Power semiconductors on a mains converter board need cooling by air ducted along the board.
- Datum: the board's top and the middle of the sink's mounting face; x out of the face, y along the air, z up, in mm.
- Up to three insulated packages, 22 mm wide at most, stand against the face at y −24, 0 and 24. Their M3 screw holes are at z 22.2 and their leads enter the board at x 2.5.
- Together they give off up to 25 W. Keep the sink under 100 °C in air that enters at 40 °C.
- The board holds it by two M3 screws from below, at x −5.5, y ±40.
- Room: 100 mm along the air, 33 mm high.
- Four per unit, 40,000 a year.

Aluminium 6063-T6 extrudes well and conducts well, and 40,000 a year suit one section sawn to 100 mm.

The section is 26 × 30 mm. An 8.5 mm spine takes the screws and spreads the heat. Beside it lie six channels of 16.3 × 3.6 mm between 1.2 mm walls. An outer wall closes them, so the air cannot leave the fins on its way through. Their surface is 6 × 39.8 × 100 mm, or 0.024 m². At an assumed 30 W/m²K, 25 W puts the sink 35 K above the air in the channels. That leaves 25 K for the air's own warming, to be tested.

The package holes are tapped through the spine at mid-height of a channel, so the tap runs out into open space. The foot holes are tapped 8 mm deep, with at least 1.5 mm of metal on each side. A notch of 2.5 × 3 mm along the face's lower edge keeps the foot off the solder pads.

The model, in FreeCAD:

```python
"""Heat sink."""

import FreeCAD as App
import Part
from FreeCAD import Vector

SINK_W, SINK_H, SINK_SPINE, FIN_T, CHANNELS = 26, 30, 8.5, 1.2, 6  # an outer wall closes the channels, so the air stays between the fins
SINK_RELIEF = (2.5, 3)  # keeps the foot away from the semiconductors' pads
FIN_PITCH, CHANNEL_W = (SINK_H - FIN_T) / CHANNELS, SINK_W - SINK_SPINE - FIN_T
SINK_SEAT_Z, SINK_FOOT_X, SINK_TAP_L, SINK_DRILL_L = FIN_T / 2 + 4.5 * FIN_PITCH, (SINK_SPINE + SINK_RELIEF[0]) / 2, 8, 10
SINK_L, SINK_SEATS, SINK_FEET = 100, (-24, 0, 24), (-40, 40)

length = SINK_L
seats = SINK_SEATS
feet = SINK_FEET


def edges_along_y(shape):
    return [e for e in shape.Edges if abs(e.tangentAt(e.FirstParameter).y) > 0.999]


relief = Part.makeBox(SINK_RELIEF[0], length, SINK_RELIEF[1], Vector(-SINK_RELIEF[0], -length / 2, 0))

channels = []
for i in range(CHANNELS):
    corner = Vector(-SINK_SPINE - CHANNEL_W, -length / 2, FIN_T + i * FIN_PITCH)
    channel = Part.makeBox(CHANNEL_W, length, FIN_PITCH - FIN_T, corner)
    channels.append(channel.makeFillet(0.5, edges_along_y(channel)))

seat_holes = [
    Part.makeCylinder(1.5, SINK_SPINE, Vector(0, y, SINK_SEAT_Z), Vector(-1, 0, 0))
    for y in seats
]

foot_points = [Vector(-SINK_FOOT_X, y, 0) for y in feet]
foot_taps = [Part.makeCylinder(1.5, SINK_TAP_L, p) for p in foot_points]
foot_drills = [Part.makeCylinder(1.25, SINK_DRILL_L, p) for p in foot_points]

sink = Part.makeBox(SINK_W, length, SINK_H, Vector(-SINK_W, -length / 2, 0)).cut(relief)

# the edge between the foot and the relief stays sharp
sharp = Vector(-SINK_RELIEF[0], 0, 0)
rounded = [e for e in edges_along_y(sink) if e.CenterOfMass.distanceToPoint(sharp) > 0.01]
sink = sink.makeFillet(0.5, rounded)

sink = sink.cut(channels).cut(seat_holes).cut(foot_taps).cut(foot_drills)

result = sink.removeSplitter()
Part.show(result)
```
